This is the outer half of a toy robot's right thigh, which swings 12 degrees each way. The datum is the hip axis at the joint with the inner half, a plane that leans 3.5 degrees outward toward the floor. A 4 mm steel hip shaft passes through; its 7 mm clip lies 6.8 mm outward and slides on from the front. The knee is 55 mm below: a 7 mm journal, in a slot of the shin 7.8 mm deep from the plane. A link 6 mm thick, centred 0.6 mm outward, hangs on a 4 mm shaft 12 mm behind the hip and 1 mm above it, which ends 4 mm outward; the link leaves behind the knee. A trim panel has two 3 mm pegs, 13 and 10 mm before the hip, 37 and 10.5 mm below. Two 1 mm wires run through. A child may push the foot, 139 mm down, with 20 N. 100,000 a year.

The sideways push reaches the hip as 20 N x 139 mm = 2.8 N m, so the shaft needs a long bearing. A 7.4 mm boss runs from the joint to a floor 6.5 mm outward, 7 mm in all, just short of the clip. The recess round the clip extends forward so that the clip can slide on, and the trim panel then hides it.

The shell is injection-moulded ABS with 1.6 mm walls, rounded inside to reduce stress at the corners. At the knee it becomes a tongue 7.5 mm deep, which leaves 0.3 mm in the shin's slot, with an 11 mm boss round the journal.

A short rib stands 0.4 mm beyond the end of the link's shaft, so the link cannot slip off. The link's exit opens to the joint, and its edges lean 6 degrees, so the mould needs no slide there. A 1 mm lip and a 3 mm peg locate the inner half. Two screws enter from that side, out of sight, into bosses here.

The part in CadQuery (millimetres):

```python
"""Right thigh outer. X runs to the back and Y up from the floor. The hip axis is at X = 6, Y = 139, and meets the joint at Z = 8.5 in the result, whose outside lies toward -Z."""

import math
import cadquery as cq

LEG_WALL = 1.6
LIP = 1.0
LEG_LIP = 0.8
DRAFT = 1.0
SLIGHT = 0.7
SHUT_OFF = 6
COVE, SHARP = 0.5, 50  # as a share of the wall, the radius where two walls meet inside; the angle from which an edge gets one
TIGHT_COVE = 0.6  # at knee and ankle, where half the wall finds no room
REVEAL = 0.12  # each rim stands so far back from its seam
PILOT_D, BOSS_D = 1.9, 4.8
PIVOT_D = 7.0
PEG_D = 3.0
PEG_L = 4.0
GLUE = 0.06
PIN_PLAY = 0.15
PIVOT_PLAY = 0.15
HIP_X, HIP, KNEE, LEG_SPLAY = 28, (6, 139), (6, 84), 3.5
LINK_OFFSET, STRIDE = (12, 1), 12
LINK_TOP = (HIP[0] + LINK_OFFSET[0], HIP[1] + LINK_OFFSET[1])
THIGH_ROWS = [(84, -18.5, (-17.5, 9), (-13, 14), (7, 14), (12, 9), 12.6), (95, -21.3, (-20.3, 9.5), (-14.5, 14.6), (7, 14.6), (12, 9), 12.6),
              (105, -22, (-21, 9.5), (-15, 14.6), (7.5, 14.6), (12, 9), 12.7), (117, -21, (-20, 9), (-14, 13.6), (8.5, 13.6), (14, 8.5), 14.7),
              (128, -18.3, (-17.3, 8), (-12, 12.1), (12.5, 12.1), (18.2, 7.6), 19), (139, -14, (-13, 6.3), (-8, 9.8), (16.5, 9.8), (23.2, 6.2), 24),
              (146, -9.8, (-9, 4.8), (-4.5, 7.9), (16, 7.9), (22.3, 5), 23), (153, -3, (-2.5, 3.4), (1, 5), (12.5, 5), (16.5, 3.4), 17)]
THIGH_SIDE = [(-30, 87.3), (-3, 90.6), (32, 90.6), (32, 145.9), (6, 151.7, 12), (-30, 143.5)]
KNEE_DISC_D = 17.5
HIP_SHAFT_D = 4
HIP_SHAFT_X = 34.6
LINK_X = 28.6
LINK_HALF = 3
LINK_SHAFT_X = 32
THIGH_SCREWS, THIGH_PEG, PANEL_PEGS = [(-13.3, 117), (-5.5, 141.5)], (-14, 96), [(-7, 102), (-4, 128.5)]
KNEE_HALF, KNEE_TONGUE_R = 7.5, 20.3
LINK_EXIT = [(1, 92), (8.5, 89.6), (16, 88), (16, 106), (1, 106)]


def tan(degrees):
    return math.tan(math.radians(degrees))


def polar(centre, radius, degrees):
    return centre[0] + radius * math.cos(math.radians(degrees)), centre[1] + radius * math.sin(math.radians(degrees))


def outline(corners, inset=0.0, z=0.0):
    """A closed wire through corners (x, y) or (x, y, radius), drawn in by inset."""
    points = [cq.Vector(c[0], c[1], z) for c in corners]
    way = math.copysign(1, sum(p.cross(q).z for p, q in zip(points, points[1:] + points[:1])))
    turns = []
    for k, corner in enumerate(corners):
        a = (points[k] - points[k - 1]).normalized()
        b = (points[(k + 1) % len(points)] - points[k]).normalized()
        p = points[k] + cq.Vector(0, 0, way).cross(a + b) * (inset / (1 + a.dot(b)))
        if len(corner) < 3:
            turns.append([p])
            continue
        r = max(corner[2] - inset * math.copysign(1, a.cross(b).z * way), 0.15)
        half_turn = math.acos(a.dot(b)) / 2
        turns.append([p - a * (r * math.tan(half_turn)),
                      p + (b - a).normalized() * (r / math.cos(half_turn) - r),
                      p + b * (r * math.tan(half_turn))])
    edges = []
    for turn, after in zip(turns, turns[1:] + turns[:1]):
        if len(turn) > 1:
            edges.append(cq.Edge.makeThreePointArc(*turn))
        edges.append(cq.Edge.makeLine(turn[-1], after[0]))
    return cq.Wire.assembleEdges(edges)


def prism(corners, z0, z1, draft=DRAFT, inset=0.0, at=None):
    """An outline drawn from z0 to z1, narrowing by the draft. It has its true size at z0, or at the height at."""
    start = inset - abs((z0 if at is None else at) - z0) * tan(draft)
    return cq.Solid.makeLoft([outline(corners, start, z0), outline(corners, start + abs(z1 - z0) * tan(draft), z1)], True)


def post(centre, d, z0, z1, draft=SLIGHT):
    """A round post of diameter d at z0, narrowing toward z1."""
    height = abs(z1 - z0)
    if draft:
        solid = cq.Solid.makeCone(d / 2, d / 2 - height * tan(draft), height)
    else:
        solid = cq.Solid.makeCylinder(d / 2, height)
    return solid.moved(cq.Location(cq.Plane((*centre, z0), (0.6, 0.8, 0), (0, 0, z1 - z0))))


def bar(a, b, width):
    """The corners of a round-ended bar from a to b."""
    way, r = math.degrees(math.atan2(b[1] - a[1], b[0] - a[0])), width / 2
    return [(*polar(p, r * math.sqrt(2), way + turn), r - 0.05) for p, turn in ((a, 135), (a, 225), (b, -45), (b, 45))]


def between(rows, y):
    """The row at y, on curves that pass through the given rows and never overshoot them."""
    k = min(max(sum(r[0] <= y for r in rows) - 1, 0), len(rows) - 2)
    step = rows[k + 1][0] - rows[k][0]
    t, out = (y - rows[k][0]) / step, []
    for i in range(1, len(rows[0])):
        rates = [(b[i] - a[i]) / (b[0] - a[0]) for a, b in zip(rows, rows[1:])]
        slopes = [rates[0], *(2 * p * q / (p + q) if p * q > 0 else 0 for p, q in zip(rates, rates[1:])), rates[-1]]
        out.append((1 + 2 * t) * (1 - t) ** 2 * rows[k][i] + t * t * (3 - 2 * t) * rows[k + 1][i] + t * (1 - t) * step * ((1 - t) * slopes[k] - t * slopes[k + 1]))
    return [cq.Vector(x, h, 0) for x, h in zip(out[::2], out[1::2])]


def up(v):
    return cq.Vector(-v.y, v.x, 0).normalized()


def bulge(points, crowns):
    """The middle control point of each facet."""
    return [(p + q) * 0.5 + up(q - p) * (2 * c * (q - p).Length) for p, q, c in zip(points, points[1:], crowns)]


def hull(rows, crowns, wall=0.0, blend=0.9, lean=0.0, skirt=2.0):
    """Half a body with creases, lofted along Y through rows (y, x, (x, z), ..., x) that start and end on the seam.

    crowns: how far each facet bulges, as a share of its width. wall: gives the room inside instead. blend: rounds the creases.
    lean: the seam's slope. The body runs on below the seam by skirt, and its end faces have draft.
    """
    rows = [(r[0], r[1], 0, *(v for crease in r[2:-1] for v in crease), r[-1], 0) for r in rows]
    low, high = rows[0][0] + wall, rows[-1][0] - wall
    steps = min(max(round((high - low) / 4), 5), 14)
    wires = []
    for level in range(steps + 1):
        y = low + (high - low) * level / steps
        points, reach = between(rows, y), 1.5
        if wall:
            y0, y1 = max(y - reach, rows[0][0]), min(y + reach, rows[-1][0])
            rates = [(q - p) * (1 / (y1 - y0)) for p, q in zip(between(rows, y0), between(rows, y1))]
            middles, moved = bulge(points, crowns), []
            for k, (p, rate) in enumerate(zip(points, rates)):
                a, da, b, db = cq.Vector(0, 1, 0), 0, cq.Vector(0, 1, 0), 0
                if k > 0:
                    a = up(p - middles[k - 1])
                    da = wall * min(math.hypot(1, a.dot(rate)), 2.2)
                if k < len(middles):
                    b = up(middles[k] - p)
                    db = wall * min(math.hypot(1, b.dot(rate)), 2.2)
                if 0 < k < len(middles) and a.dot(b) > 0.9:
                    moved.append(p - (a + b) * ((da + db) / 2 / (1 + a.dot(b))))
                else:
                    moved.append(p - cq.Vector(da * b.y - db * a.y, db * a.x - da * b.x, 0) * (1 / a.cross(b).z))
            points = moved

        def place(v):
            return cq.Vector(v.x, y + v.y * tan(DRAFT) * (high + low - 2 * y) / (high - low), v.y + lean * y)

        edges, ends = [], []
        for k, (p, m, q) in enumerate(zip(points, bulge(points, crowns), points[1:])):
            back = 0 if wall else min(blend / (q - p).Length, 0.3)
            t0 = -skirt / (2 * m.y) if k == 0 else back
            t1 = 1 + skirt / (2 * m.y) if k == len(crowns) - 1 else 1 - back
            start, middle, end = (p * ((1 - s) * (1 - t)) + m * (s + t - 2 * s * t) + q * (s * t) for s, t in ((t0, t0), (t0, t1), (t1, t1)))
            if k and back:
                edges.append(cq.Edge.makeBezier([place(ends[-1]), place(p), place(start)]))
            edges.append(cq.Edge.makeBezier([place(start), place(middle), place(end)]))
            ends += [start, end]
        edges.append(cq.Edge.makeLine(place(ends[-1]), place(ends[0])))
        wires.append(cq.Wire.assembleEdges(edges))
    return cq.Solid.makeLoft(wires)


def slab(z0, z1, lean=0.0):
    """All that lies between two heights over the seam."""
    corners = [(y, z + lean * y) for y, z in ((-150, z0), (350, z0), (350, z1), (-150, z1))]
    return cq.Workplane("YZ", origin=(-200, 0, 0)).polyline(corners).close().extrude(400)


def one(shape):
    """The largest solid of a shape."""
    return max(shape.Solids(), key=lambda s: s.Volume())


def rounded(body, radius, where, inside=False):
    """Rounds a body's sharp outside edges, or its inside ones; where picks them by their middles. The outside edges of a room are the inside corners of its shell."""
    edges = []
    for edge in body.Edges():
        faces = edge.ancestors(body, "Face").Faces()
        if len(faces) != 2:
            continue
        middle = edge.positionAt(0.5)
        if not where(middle):
            continue
        a, b = (face.normalAt(middle) for face in faces)
        # out of one face and in behind the other, there is material only at an inside edge
        if math.degrees(a.getAngle(b)) > SHARP and body.isInside(middle + (a - b) * 0.01) == inside:
            edges.append(edge)
    return one(body.fillet(radius, edges))


def half(skin, lean=0.0, above=0.0):
    """A skin, cut off at its seam, or above it."""
    return one(skin.intersect(slab(above, 60, lean).val()))


def rim_step(skin, z0, z1, lean=0.0):
    """A skin's outline on the seam, drawn from z0 to z1: the lip."""
    faces = [f for f in half(skin, lean).Faces() if f.geomType() == "PLANE" and f.normalAt().z < -0.99]
    face = max(faces, key=lambda f: f.Area())
    return cq.Solid.extrudeLinear(face.moved(cq.Location(cq.Vector(0, 0, z0))), cq.Vector(0, 0, z1 - z0))


def roof(body, centre):
    """The height of a body's top over a point."""
    line = cq.Edge.makeLine(cq.Vector(*centre, -30), cq.Vector(*centre, 60))
    return max(v.Z for v in line.intersect(body).Vertices())


def boss(centre, z, d=BOSS_D):
    return post(centre, d, z, z + 45, -SLIGHT)


def pilot(room, centre, z, d=PILOT_D):
    """A boss's cored hole, from its end down to the wall."""
    return post(centre, d, z - 0.3, min(roof(room, centre) - 0.3, z + 8 * d))


def dowel(centre, z, d=PEG_D, length=PEG_L, draft=SLIGHT):
    """A peg with a lead-in, hanging from the height z."""
    profile = [(0, z - length), (d / 2 - 0.4, z - length), (d / 2 - length * tan(draft), z - length + 0.4), (d / 2, z + 0.5), (0, z + 0.5)]
    return (
        cq.Workplane("XZ")
        .polyline(profile)
        .close()
        .revolve(360, (0, 0), (0, 1))
        .rotate((0, 0, 0), (0, 0, 1), 37)
        .translate((*centre, 0))
    )


LEAN = -tan(LEG_SPLAY)  # the legs' seam leans outward toward the floor


def seam(y):
    """The seam's height at the height y over the floor."""
    return LEAN * y


LEG_X = HIP_X + HIP[1] * tan(LEG_SPLAY)  # where the seam would meet the floor


def leg_z(x):
    """The height that lies x from the robot's middle."""
    return x - LEG_X


def thigh_skin(wall=0.0):
    z = seam(KNEE[1])
    body = hull(THIGH_ROWS, (0.01, 0.06, 0.025, 0.06, 0.01), wall, blend=1.6, lean=LEAN)
    side = prism(THIGH_SIDE, z - 15, z + 30, LEG_SPLAY + DRAFT, wall, at=z)
    side = side.rotate(cq.Vector(0, KNEE[1], z), cq.Vector(1, KNEE[1], z), -LEG_SPLAY)
    r = KNEE_TONGUE_R
    tongue = prism([polar(KNEE, r, 160), (*polar(KNEE, r / math.cos(math.radians(20)), 180), 12), polar(KNEE, r, 200),
                    (KNEE[0] + 5.5, KNEE[1] - 7, 5.5), (KNEE[0] + 6.8, KNEE[1] + 2.5, 5), (KNEE[0] + 1, KNEE[1] + 14), (KNEE[0] - 16, KNEE[1] + 14)],
                   z - 1.6, z + KNEE_HALF - wall, 0.6, wall)
    skin = (
        cq.Workplane(obj=body)
        .intersect(side)
        .cut(post(KNEE, KNEE_DISC_D + 1.3 + 2 * wall, z - 6, z + 25, -DRAFT))
        .union(tongue)
    )
    return one(skin.val())


BOSS_STEP = 0.5  # the bosses of two halves meet this far inside the one with the rebate


def meeting(at):
    """The height at which the bosses of a leg's halves meet."""
    return seam(at[1]) - BOSS_STEP


def swung(point, degrees):
    """A point turned about the hip."""
    return polar(HIP, math.dist(point, HIP), math.degrees(math.atan2(point[1] - HIP[1], point[0] - HIP[0])) + degrees)


CLIP_ROOM = bar(HIP, (HIP[0] - 5.6, HIP[1]), 7.4)  # under the thigh panel


def thigh_half():
    knee, link = seam(KNEE[1]), leg_z(LINK_X) + LINK_HALF
    skin = rounded(thigh_skin(), TIGHT_COVE, lambda p: p.y < KNEE[1] + KNEE_DISC_D and p.z > knee, inside=True)  # where the tongue leaves the thigh
    room = rounded(thigh_skin(LEG_WALL), COVE * LEG_WALL, lambda p: p.z > seam(p.y))

    inside = [boss(at, meeting(at)) for at in THIGH_SCREWS]
    inside += [boss(THIGH_PEG, meeting(THIGH_PEG), PEG_D + 0.6), boss(KNEE, knee - 0.4, PIVOT_D + 4)]
    inside += [boss(HIP, meeting(HIP), HIP_SHAFT_D + 3.4), prism(CLIP_ROOM, leg_z(HIP_SHAFT_X - 1.7), 12, -DRAFT, -1.4)]
    inside += [boss(at, roof(room, at) - 2.5, PEG_D + 2.6) for at in PANEL_PEGS]
    inside.append(prism(bar(swung(LINK_TOP, -STRIDE), swung(LINK_TOP, STRIDE), 1.3), leg_z(LINK_SHAFT_X + 0.4), 12, -DRAFT))  # keeps the link on its shaft

    shell = (
        cq.Workplane(obj=half(skin, LEAN, REVEAL))
        .union(rim_step(thigh_skin(LEG_LIP + 0.05), -LIP, 0.3, LEAN))
        .cut(one(room.cut(*inside)))
        .union(dowel(THIGH_PEG, meeting(THIGH_PEG)))
    )

    holes = [pilot(room, at, meeting(at)) for at in THIGH_SCREWS]
    holes.append(post(KNEE, PIVOT_D + PIVOT_PLAY - 6 * tan(SLIGHT), meeting(KNEE) - 3, knee + 12, -SLIGHT))
    holes.append(prism(LINK_EXIT, knee - 4, link + 0.5, SHUT_OFF, at=link - 0.5))
    holes.append(prism([(-9, 74), (-2, 74), (-2, 82), (-9, 82)], knee - 3, knee + 2.2))  # the wires leave here
    holes.append(post(HIP, HIP_SHAFT_D + PIN_PLAY, 1, -15, -SLIGHT))
    holes.append(prism(CLIP_ROOM, leg_z(HIP_SHAFT_X - 0.1), 12, -DRAFT))
    holes += [post(at, PEG_D + GLUE, -3, 15, 0) for at in PANEL_PEGS]
    return one(shell.val().cut(*holes).clean())


piece = thigh_half()

result = cq.Workplane(obj=piece).mirror("XY")
```
